A beam on a gluing machine is open at the front, and needs a cover that keeps glue and dust off the rails and belt inside while a carriage reaches out past it, above and below. Measured from the middle of the open front, the carriage's legs start 40 mm up and 40 mm down, its screw heads pass 1.5 mm behind the front plane, except two on the midline that stand 2 mm ahead of it, and the head passes 20 mm ahead of it. The only supports are two uprights whose front faces lie in that plane from 395 to 425 mm left and right of the middle, each with M4 threads at 417 mm out, 22.5 mm up and down. It is seen by every operator and wiped with a wet rag; 200 a year.

With 834 mm between its screws and nothing behind it, the cover has to be stiff by its section. A flat strip 78 by 2 mm has only 52 mm⁴. Edges turned back at 45° to a depth of 10 mm bring that to about 900 mm⁴ for little more metal. Even so, 10 N in the middle bends it nearly 2 mm, so it isn't a handrail. At about 8 N its rear edges already touch the carriage's screw heads, 1.5 mm behind them, so it must be wiped only with the machine stopped.

An extrusion gives this shape over the whole length, and needs only sawing and four 4.5 mm holes. At each hole the front stands 8 mm clear of the upright, so an 8 mm spacer goes on each M4x14 screw; without it, tightening would bend the front in. I use anodised 6063, which stands wet wiping.

The height of 78 mm leaves 1 mm to each carriage leg, so the open slots stay narrow. The 10 mm depth leaves another 10 mm before the head. At 846 mm the cover ends 2 mm inside the uprights' outer faces. Eight shallow flutes, 0.4 mm deep, run along the front.

The part in CadQuery (millimetres):

```python
"""X cover. The origin is the middle of the open front; x runs along the beam, y up and z ahead."""

import cadquery as cq


def grid(xs, ys):
    return [(x, y) for x in xs for y in ys]


def both(size, middle=0):
    return (middle - size, middle + size)


CLEAR = {3: 3.4, 4: 4.5, 5: 5.5, 6: 6.6, 8: 9}
X_COVER_L, X_COVER_H, X_COVER_D, X_COVER_SCREWS = 846, 78, 10, grid(both(417), both(22.5))
COVER_FLUTES, COVER_FLUTE_PITCH, COVER_FLUTE = 8, 4.5, (1.5, 0.4)


def x_cover_section():
    half, d = X_COVER_H / 2, X_COVER_D
    side = [(half - 7, d), (half, d - 7), (half, 0), (half - 2, 0), (half - 2, d - 7.8), (half - 7.8, d - 2)]
    return side + [(-y, z) for y, z in reversed(side)]


flutes = (
    cq.Workplane("YZ", origin=(0, 0, X_COVER_D - COVER_FLUTE[1] / 2))
    .rarray(COVER_FLUTE_PITCH, 1, COVER_FLUTES, 1)
    .rect(*COVER_FLUTE)
    .extrude(X_COVER_L / 2, both=True)
)

cover = (
    cq.Workplane("YZ")
    .polyline(x_cover_section())
    .close()
    .extrude(X_COVER_L / 2, both=True)
    .cut(flutes)
    .copyWorkplane(cq.Workplane("XY", origin=(0, 0, X_COVER_D)))
    .pushPoints(X_COVER_SCREWS)
    .hole(CLEAR[4], 2)
)

result = cover
```
